A fingertip pulls this part to release a cooker hood's grease filter, and it must snap shut by itself when the filter is swung up against a fixed lip. Taking the filter's left edge, midway along it, and the top of that lip as datum, the lip runs from 0.7 to 1.5 mm outside the edge; the slider moves 6.5 mm inward in a case 42.8 mm wide that starts 2.4 mm in and has its roof 3 mm up, over a floor 3.5 mm down and 0.5 mm thick with a 20 x 40 mm finger opening from 15.5 to 35.5 mm in. On the centreline the case's outer end is open, and so is its roof to 11 mm in, both 20.6 mm wide at the narrowest. A 5.5 mm spring on the centreline, from 35.5 mm inward, pushes it outward with 5 N at rest and 11 N at the stop; fingers are greasy, the filter is washed monthly, and 30,000 are needed a year.

It slides on metal and plastic without oil, so I mould it in acetal, which runs easily and takes up little water.

- The bolt is 20 mm wide and reaches 5.5 mm past the filter's edge, right over the lip. It is free after 4.8 mm, with 1.7 mm of travel to spare.
- Its top is bevelled at 45 degrees, so the lip pushes it back as the filter closes. Three pockets keep its walls near 1.5 mm.
- The body is 38 x 42 mm, guided by the case and cored from above. A slot 6.1 mm wide seats the spring.
- A finger pocket 11.7 mm long ends at a rib that stands 3.4 mm below the floor's underside. At full travel the rib is still 0.3 mm inside the opening.
- A 1 mm lip on the rib lets a greasy finger pull down as well as sideways. A window above it lets the mould form the lip without a slide.

The part in OpenSCAD (millimetres):

```openscad
// Latch slider. z = 0 is the bolt's underside.

$fn = 96;

FOIL = 0.5;
DRAFT = 1;
LIP_H = 4;
GRIP_X = 15.5;
GRIP_L = 20;
GRIP_W = 40;
CASE_WALL = 1.5;
SLIDER_L = 38;
SLIDER_W = 42;
BOLT_W = 20;
BOLT_OUT = 5.5;
LATCH_TRAVEL = 6.5;
// the slider's finger rib
RIB_PROUD = 4;
RIB_LIP = 1;
RIB_X = GRIP_X + GRIP_L - LATCH_TRAVEL - CASE_WALL - 0.3;
SPRING_D = 5.5;
SPRING_SEAT = 5;
SLIDER_X = 2 * FOIL + CASE_WALL;
SPRING_X = SLIDER_X + SLIDER_L - SPRING_SEAT;

up = 2.8;
down = LIP_H - FOIL - 0.1;
w = CASE_WALL;
pocket = RIB_X - GRIP_X;
pocket_x = (RIB_X + GRIP_X) / 2;
bolt_h = BOLT_OUT + 0.6;
slider_mid = SLIDER_X + SLIDER_L / 2;
bolt_l = BOLT_OUT + SLIDER_X + w;
core_h = w - up - down;
eps = 0.01;

// A block between two heights, length x width at z = 0, that widens upwards by the draft.
module drafted(length, width, from, to, draft = 0) {
    polyhedron(
        points = [
            for (z = [from, to], c = [[-1, -1], [1, -1], [1, 1], [-1, 1]])
                [c[0] * (length / 2 + z * tan(draft)), c[1] * (width / 2 + z * tan(draft)), z]
        ],
        faces = [[0, 1, 2, 3], [4, 5, 1, 0], [5, 6, 2, 1], [6, 7, 3, 2], [7, 4, 0, 3], [7, 6, 5, 4]]
    );
}

// The same with rounded corners.
module rounded(length, width, radius, from, to, draft = 0) {
    hull()
        for (x = [-1, 1], y = [-1, 1])
            translate([x * (length / 2 - radius), y * (width / 2 - radius), from])
                cylinder(h = to - from, r1 = radius + from * tan(draft), r2 = radius + to * tan(draft));
}

// A block that starts at x and z and widens by the draft over its height (down if negative).
// It can begin a little before z.
module flared(x, length, width, z, height, before = 0) {
    start = -sign(height) * before;
    translate([x + length / 2, 0, z])
        drafted(length, width, min(start, height), max(start, height), sign(height) * DRAFT);
}

// The opening above the finger rib's lip, through which the mould forms it.
module lip_window() {
    length = RIB_LIP + 1.5;
    flared(RIB_X + 0.1 - length, length, BOLT_W, FOIL + 0.1 - LIP_H - RIB_PROUD + 1.2, 12);
}

// ribbed bolt with a lead-in of 45 degrees
module lead_in() {
    rotate([90, 0, 0])
        linear_extrude(height = 2 * BOLT_W, center = true)
            polygon([[-bolt_h, 0], [1, bolt_h + 1], [-bolt_h, bolt_h + 1]]);
}

module bolt_gaps() {
    pitch = (BOLT_W - w) / 3;
    for (i = [-1:1])
        translate([SLIDER_X - 5, i * pitch, bolt_h])
            drafted(10, pitch - w, 2 - bolt_h, eps, DRAFT);
}

module bolt() {
    difference() {
        translate([bolt_l / 2 - BOLT_OUT, 0, 0])
            drafted(bolt_l, BOLT_W, 0, bolt_h, -DRAFT);
        lead_in();
        bolt_gaps();
    }
}

// upright above z = 0, drafted below, with a slot for the spring
module slider() {
    difference() {
        translate([slider_mid, 0, 0])
            hull() {
                rounded(SLIDER_L, SLIDER_W, 1.5, 0, up);
                rounded(SLIDER_L, SLIDER_W, 1.5, -down, 0, DRAFT);
            }
        translate([SPRING_X, -(SPRING_D + 0.6) / 2, -eps])
            cube([10, SPRING_D + 0.6, up + 2 * eps]);
        flared(SPRING_X, 10, SPRING_D + 0.6, 0, -down - eps);
    }
}

module finger_pocket() {
    translate([pocket_x, 0, -down])
        rounded(pocket, SLIDER_W - 2 * w, 1.5, -eps, up + down - w, -DRAFT);
}

// finger rib, rooted in the slider's floor
module rib() {
    translate([RIB_X + w / 2, 0, -down])
        hull() {
            drafted(w, GRIP_W - 10, -RIB_PROUD, 0, DRAFT);
            drafted(w, GRIP_W - 10, 0, eps);
        }
}

// its lip lets the finger pull down; the window trims its top
module lip() {
    translate([RIB_X - RIB_LIP, -BOLT_W / 2, -down - RIB_PROUD])
        cube([RIB_LIP + w / 2, BOLT_W, 1.2 + eps]);
}

// cored from above
module core() {
    difference() {
        translate([slider_mid, 0, up])
            rounded(SLIDER_L - 2 * w, SLIDER_W - 2 * w, 0.5, core_h, eps, DRAFT);
        flared(pocket_x - pocket / 2 - w, pocket + 2 * w, SLIDER_W, up, core_h - eps, 2 * eps);
        flared(SPRING_X - w, 10, SPRING_D + 0.6 + 2 * w, up, core_h - eps, 2 * eps);
    }
}

difference() {
    union() {
        difference() {
            union() {
                bolt();
                slider();
            }
            finger_pocket();
        }
        rib();
        lip();
    }
    lip_window();
    core();
}
```
